The left leg of a harvester head's tilt frame carries the head on a tilt pin and leads its load up to a crown plate. From the tilt axis, with x toward the frame's back plate and z up: a bush of 58 mm outside diameter sits at the origin, a 25 mm cylinder pin at x 126, z 532, kept from turning by a 6 mm spring pin 19 mm below it, the back plate's face at x 186, and the crown's underside at z 750, from x -162 to 36 and 176 mm off the frame's middle; a 12.7 mm stiffening plate lies along the inner side up to z 558, its outer face 266 mm off the middle, and a fork on the head passes at 282 mm. The tilt pin pulls down with 65 kN while the cylinder pushes up with 55 kN, outdoors and with shocks, and 60 are built a year.

The tilt pin sits wide and the crown narrow, so the leg must lean inward at the top. One 12.7 mm S355 plate, laser-cut and bent by 30° on the brake, does this without a weld across the load. It fits between stiffener and fork with 3 mm to spare.

The narrowest section is about 117 mm wide. With the stiffener it is 25.4 mm thick, and the pin's pull acts 127 mm off its middle: 143 MPa of bending plus 22 MPa of tension, under half of the steel's yield. Above the stiffener the plate is alone and bears more. Square to its slant toward the crown it is 129 mm wide and 12.7 mm thick, less a 13 mm hole 27 mm from the front edge. Pin and cylinder together bend it there with 7.0 kNm, 6.1 kNm of it in the plate's own plane: 208 MPa plus 5 MPa of tension, three fifths of the yield. This leaves out some 3.6 kNm that twist the plate and bend it flatwise. They are too much for it alone: the back plate along its rear edge and the crown must hold them.

The front edge is the one in tension. It therefore runs straight through the bend, without a step, and leaves it at the top in 60 mm radii. The bend's inside radius is 39 mm. The bush's seat and the cylinder pin's hole are finished in line after welding, because the heat moves them.

The part in build123d (millimetres):

```python
"""Left leg."""

import math
from build123d import *

T3 = 3.04
T5 = 4.76
T6 = 6.35
T8 = 7.94
T10 = 9.53
T13 = 12.7
T16 = 15.88
BEND_RADIUS = {T3: 6, T5: 9, T6: 15, T8: 18, T10: 22, T13: 39, T16: 48}
PIN = 25
LOCKED_HEAD = 38
SPRING_PIN = (6, 16)
LEG_Y, KNEE, CROWN, CROWN_HALF = 279, 574, 750, 176
LEG_REAR, CROWN_X = 186, (-162, 36)
LEG_OUTLINE = [(LEG_REAR, 250, 200), (166, 140, 200), (100, 10, 100), (20, -92, 52), (-75, -20, 52), (10, 105, 300), (70, 240, 300), (68, 420, 300)]
KNEE_EDGE = (0, KNEE - 16)  # the legs' front edge runs square through the bend, without a step, from where the doubler ends
LEG_HOLE, LEG_CLAMP_HOLES = (66, 117), [(168, 275), (160, 200)]
TILT_PIN = 50
TILT_BUSH = (TILT_PIN + 0.1, 58, 25, 74, 5)
TILT_TOP = (126, 532)


def outline(corners):
    """A face through corners (x, y), or (x, y, radius) where they are rounded."""
    points, runs, edges = [Vector(c[0], c[1]) for c in corners], [], []
    for k, corner in enumerate(corners):
        p = points[k]
        a, b = (points[k - 1] - p).normalized(), (points[(k + 1) % len(points)] - p).normalized()
        half = math.radians(a.get_angle(b)) / 2
        radius = corner[2] if len(corner) > 2 else 0
        runs.append((p + a * (radius / math.tan(half)), p + b * (radius / math.tan(half))))
        if radius:
            edges.append(Edge.make_three_point_arc(runs[-1][0], p + (a + b).normalized() * (radius / math.sin(half) - radius), runs[-1][1]))
    edges += [Edge.make_line(runs[k - 1][1], runs[k][0]) for k in range(len(runs))]
    face = Face(Wire(edges))
    return face if face.normal_at().Z > 0 else -face


def facet(*corners):
    """A flat face through points in space; those after the third are dropped onto its plane."""
    a, b, c, *rest = map(Vector, corners)
    normal = (b - a).cross(c - a).normalized()
    return Face(Wire.make_polygon([a, b, c, *(p - normal * (p - a).dot(normal) for p in rest)]))


def folded(panels, thick, metal):
    """A plate bent on the brake. Each panel meets the one before it at a sharp edge; the first one's metal lies toward `metal`."""
    panels, radius = [p.faces()[0] for p in panels], BEND_RADIUS[thick]
    first = panels[0].normal_at()
    normals, flats, bends = [first if first.dot(Vector(metal)) > 0 else -first], list(panels), []
    for k, (a, b) in enumerate(zip(panels, panels[1:])):
        normal, plane = normals[-1], Plane(b)
        edge = max((e for e in a.edges() if all(abs(plane.to_local_coords(e @ t).Z) < 1e-3 for t in (0, 0.5, 1))), key=lambda e: e.length)
        at, along = edge @ 0.5, edge % 0.5
        out, on = along.cross(normal), along.cross(plane.z_dir)
        out, on = out * math.copysign(1, out.dot(at - a.center())), on * math.copysign(1, on.dot(b.center() - at))
        angle, axis = out.get_angle(on), out.cross(on).normalized()
        reach = radius + thick if on.dot(normal) > 0 else -radius
        setback = abs(reach) * math.tan(math.radians(angle / 2))
        spans = []
        for i, way in ((k, -out), (k + 1, on)):
            strip = Plane(at, x_dir=along, z_dir=way) * Solid.make_box(edge.length + 120, 2, setback + 1, Plane((-edge.length / 2 - 60, -1, -1)))
            zone = [f for f in (flats[i] & strip).faces() if f.distance_to(edge) < 1e-3]
            flats[i] = max((flats[i] - zone).faces(), key=lambda f: f.area)
            ends = [(v.center() - at).dot(along) for v in flats[i].vertices() if abs((v.center() - at).dot(way) - setback) < 1e-3]
            spans.append((min(ends), max(ends)))
        start, end = (at - out * setback + along * s for s in (max(spans[0][0], spans[1][0]), min(spans[0][1], spans[1][1])))
        bends.append(Solid.revolve(facet(start, end, end + normal * thick, start + normal * thick), angle, Axis(start + normal * reach, axis)))
        normals.append(normal.rotate(Axis((0, 0, 0), axis), angle))
    solids = [Solid.extrude(flat, normal * thick) for flat, normal in zip(flats, normals)]
    return solids[0].fuse(*bends, *solids[1:], tol=1e-4)


side = -1

shoulder = Plane((0, LEG_Y, KNEE), x_dir=(1, 0, 0), z_dir=(0, KNEE - CROWN, CROWN_HALF - LEG_Y))
length = math.hypot(CROWN - KNEE, LEG_Y - CROWN_HALF)
with BuildSketch(Plane.XZ.offset(-LEG_Y)) as leg:
    add(outline([(LEG_REAR, KNEE), *LEG_OUTLINE, KNEE_EDGE, (KNEE_EDGE[0], KNEE)]))
    Circle(TILT_BUSH[1] / 2, mode=Mode.SUBTRACT)
    with Locations(TILT_TOP):
        Circle(PIN / 2, mode=Mode.SUBTRACT)
        with Locations((0, -LOCKED_HEAD / 2)):
            Circle(SPRING_PIN[0] / 2, mode=Mode.SUBTRACT)
    with Locations(LEG_HOLE):
        Circle(6.5, mode=Mode.SUBTRACT)
    with Locations(*LEG_CLAMP_HOLES):
        Circle(4, mode=Mode.SUBTRACT)
with BuildSketch(shoulder) as slope:
    add(outline([(KNEE_EDGE[0], 0), (LEG_REAR, 0), (CROWN_X[1], length), (CROWN_X[0], length), (CROWN_X[0] + 6, length - 45, 12), (-105, length - 62, 40), (-52, 105, 60), (KNEE_EDGE[0], 38, 60)]))
    with Locations((-22, 110), *[(60, 134)] * (side < 0)):
        Circle(6.5, mode=Mode.SUBTRACT)
with BuildPart() as skin:
    add(folded([leg.sketch, slope.sketch], T13, (0, -1, 0)))
    if side < 0:
        mirror(about=Plane.XZ, mode=Mode.REPLACE)

result = skin.part
```
